- Shows the hours on a 600 mm skeleton clock, read from across a room against a busy background of gears.
- Datum: the clock's axis, and the hand's own back face.
- Numerals begin 171 mm from the axis. The tip should just reach them.
- Carried by a brass eyelet: a 6 mm neck passes through the hand and is swelled over behind it, and a 7.5 mm flange lies in front.
- Behind, gear pins stand up to 3.3 mm short of the back face. In front, a weight on the minute hand sweeps 3.4 mm from the back face.
- The eyelet's grip on the movement is sure only to 5 N mm, so the hand's unbalance should stay under 2 N mm.
- Indoors. 20,000 a year.

Unbalance decides the material. I take 0.5 mm aluminium strip, stamped and painted black. The hand weighs about 2.4 g with its centre of mass 69 mm out, so it pulls 0.0024 × 9.81 × 69 = 1.6 N mm.

The tip reaches 179 mm, 8 mm over the numerals. The blade is 6 to 10 mm wide and swells to a spearhead 23 mm across with a diamond opening, so the hand stands out from the gears and loses weight far from the axis.

Flat strip this thin would be whippy, so the blade is creased along its middle from hub to diamond. The 0.8 mm ridge stiffens it and catches the light. The ridge's top is 1.3 mm from the back face, 2.1 mm clear of the weight.

The hub is 22 mm across with a 6.2 mm hole for the neck. Its corners into the blade are blended at 12 mm.

CAD program (CadQuery, mm):

```python
"""Hour hand."""

import cadquery as cq

RING_R = 277
HAND_T = 0.5
HAND_HUB_R = 11
HUB_BLEND = 12
HOUR_EDGE = [(6, 5.5), [(20, 4), (50, 5.2), (75, 4.8), (102, 3.2), (117, 5)], (131, 11.5), [(144, 5.5), (161, 2)], (179, 1)]
HOUR_DIAMOND = (120, 131, 145, 6.3)
CREASE_H, CREASE_W, CREASE_RUN = 0.8, 14, 10  # each blade is creased along its middle, from hub to diamond
HOUR_HOLE = 6.2


def touch(edge, other, radius, near):
    """Where a circle rolling along an edge, from its near end, leaves the other edge.

    The circle is on the left of the edge, or on the right if the radius is negative.
    Gives the place along the edge, from 0 to 1, and the circle's centre.
    """

    def centre(d):
        along = edge.tangentAt(d)
        return edge.positionAt(d) + cq.Vector(-along.y, along.x, 0) * radius

    far = 1 - near
    for _ in range(50):
        middle = (near + far) / 2
        if cq.Vertex.makeVertex(*centre(middle).toTuple()).distance(other) < abs(radius):
            near = middle
        else:
            far = middle
    return near, centre(near)


def arc(start, end, centre, radius):
    """The short arc between two points of a circle."""
    middle = centre + (start + end - centre * 2).normalized() * radius
    return cq.Edge.makeThreePointArc(start, middle, end)


def outline(edge):
    """The closed wire of a hand with its hub, all corners rounded."""
    root, inner, shoulder, outer, tip = edge
    corner = 0.5
    neck = cq.Edge.makeSpline([cq.Vector(*p) for p in [root, *inner, shoulder]])
    point = cq.Edge.makeSpline([cq.Vector(*p) for p in [shoulder, *outer, tip]])
    hub = cq.Edge.makeCircle(HAND_HUB_R)
    end = cq.Edge.makeLine(cq.Vector(*tip), cq.Vector(tip[0], -tip[1]))

    neck_start, hub_centre = touch(neck, hub, HUB_BLEND, 0)
    neck_end, shoulder_centre = touch(neck, point, -corner, 1)
    point_start, _ = touch(point, neck, -corner, 0)
    point_end, tip_centre = touch(point, end, -corner, 1)

    neck = neck.trim(neck.paramAt(neck_start), neck.paramAt(neck_end))
    point = point.trim(point.paramAt(point_start), point.paramAt(point_end))
    on_hub = hub_centre.normalized() * HAND_HUB_R
    on_end = cq.Vector(tip[0], tip_centre.y)

    upper = [
        arc(on_hub, neck.startPoint(), hub_centre, HUB_BLEND),
        neck,
        arc(neck.endPoint(), point.startPoint(), shoulder_centre, corner),
        point,
        arc(point.endPoint(), on_end, tip_centre, corner),
    ]
    lower = [e.mirror("XZ") for e in reversed(upper)]
    tip_edge = cq.Edge.makeLine(on_end, cq.Vector(on_end.x, -on_end.y))
    hub_edge = cq.Edge.makeThreePointArc(
        cq.Vector(on_hub.x, -on_hub.y), cq.Vector(-HAND_HUB_R, 0), on_hub
    )
    return cq.Wire.assembleEdges([*upper, tip_edge, *lower, hub_edge])


def under_hand(diamond, z):
    """What lies under a hand's face at height z: a flat with the low roof of the crease."""
    start, end = HAND_HUB_R + 1, diamond[0] - 1
    roof = (
        cq.Workplane("XY", origin=((start + end) / 2, 0, z))
        .rect(end - start, CREASE_W)
        .workplane(offset=CREASE_H)
        .rect(end - start - 2 * CREASE_RUN, HAND_T)
        .loft(ruled=True)
    )
    return (
        cq.Workplane("XY", origin=(0, 0, z - 10))
        .box(2 * RING_R, 4 * HAND_HUB_R, 10, centered=(True, True, False))
        .union(roof)
    )


def hand(edge, diamond):
    start, widest, end, half = diamond
    window = (
        cq.Workplane("XY")
        .polyline([(start, 0), (widest, -half), (end, 0), (widest, half)])
        .close()
        .extrude(2 * CREASE_H)
        .edges("|Z")
        .fillet(0.5)
    )
    return (
        cq.Workplane("XY")
        .add(outline(edge))
        .toPending()
        .extrude(2 * CREASE_H)
        .cut(window)
        .intersect(under_hand(diamond, HAND_T).cut(under_hand(diamond, 0)))
    )


blade = hand(HOUR_EDGE, HOUR_DIAMOND).cut(
    cq.Workplane("XY").circle(HOUR_HOLE / 2).extrude(HAND_T)
)

result = blade
```
